On a crawler, a steel shell guards each track motor from stones, and its forward end has to be closed while still letting the hoses in. Seen from the front, with the track's middle and the sprocket's axis as datums, the opening runs from the frame's wall, 90 mm inboard, to a 4 mm cover whose outer face is 210 mm inboard, and it is 230 mm high, centred on the axis. Two 19 mm hoses and one of 13 mm pass side by side at 22 mm spacing, the middle one 152 mm inboard and 69 mm below the axis, and they move a little whenever the track slides sideways. It works in mud and rain, and 240 are needed a year.

A flat plate is enough here, laser-cut from 6 mm S355 and welded to the frame wall and the shell. It is 120 mm wide, so that it also covers the front edge of the 4 mm cover, and as high as the opening.

The hoses move, so they must not touch a cut edge. They share one slot of 76 x 32 mm, a size for an oval rubber grommet. With a 3 mm lining, 70 x 26 mm stays free for a row of hoses 60 mm wide. One slot needs one grommet, where three holes would need three.

The slot is the plate's only opening. A round 54 mm hole above it, 160 mm inboard and 37 mm above the axis, would have no hose to pass and nothing to shut it, so mud, and stones of up to 54 mm, could get in to the motor and its hoses. Without it, the plate closes the shell's end, all but the gaps round the hoses in the grommet. The plate is small enough to tumble, which rounds all its edges before welding and painting.

The model, in FreeCAD:

```python
"""Guard front."""

from math import cos, radians, sin
import FreeCAD as App
import Part
from FreeCAD import Vector

SPROCKET_Y, SPROCKET_Z = 865, 279
FRAME_HALF = 90
FRAME_REAR = 640
GUARD_R = 138
GUARD_T = 6
GUARD_SLOPE = 6
GUARD_U = 206
GUARD_COVER_T = 4
GUARD_L = SPROCKET_Y - FRAME_REAR
GUARD_FRONT_HALF = (GUARD_R - GUARD_L * sin(radians(GUARD_SLOPE))) / cos(radians(GUARD_SLOPE))
HOSE_SLOT_L = 76
HOSE_SLOT_W = 32
HOSE_SLOT_U = 152
HOSE_SLOT_Z = 210

plate = Part.makeBox(
    GUARD_U + GUARD_COVER_T - FRAME_HALF,
    2 * GUARD_FRONT_HALF,
    GUARD_T,
    Vector(FRAME_HALF, -GUARD_FRONT_HALF, 0),
)

y = HOSE_SLOT_Z - SPROCKET_Z
r = HOSE_SLOT_W / 2
x1 = HOSE_SLOT_U - HOSE_SLOT_L / 2 + r
x2 = HOSE_SLOT_U + HOSE_SLOT_L / 2 - r
slot = Part.Wire([
    Part.LineSegment(Vector(x1, y - r, 0), Vector(x2, y - r, 0)).toShape(),
    Part.Arc(Vector(x2, y - r, 0), Vector(x2 + r, y, 0), Vector(x2, y + r, 0)).toShape(),
    Part.LineSegment(Vector(x2, y + r, 0), Vector(x1, y + r, 0)).toShape(),
    Part.Arc(Vector(x1, y + r, 0), Vector(x1 - r, y, 0), Vector(x1, y - r, 0)).toShape(),
])

result = plate.cut(Part.Face(slot).extrude(Vector(0, 0, GUARD_T)))
Part.show(result)
```
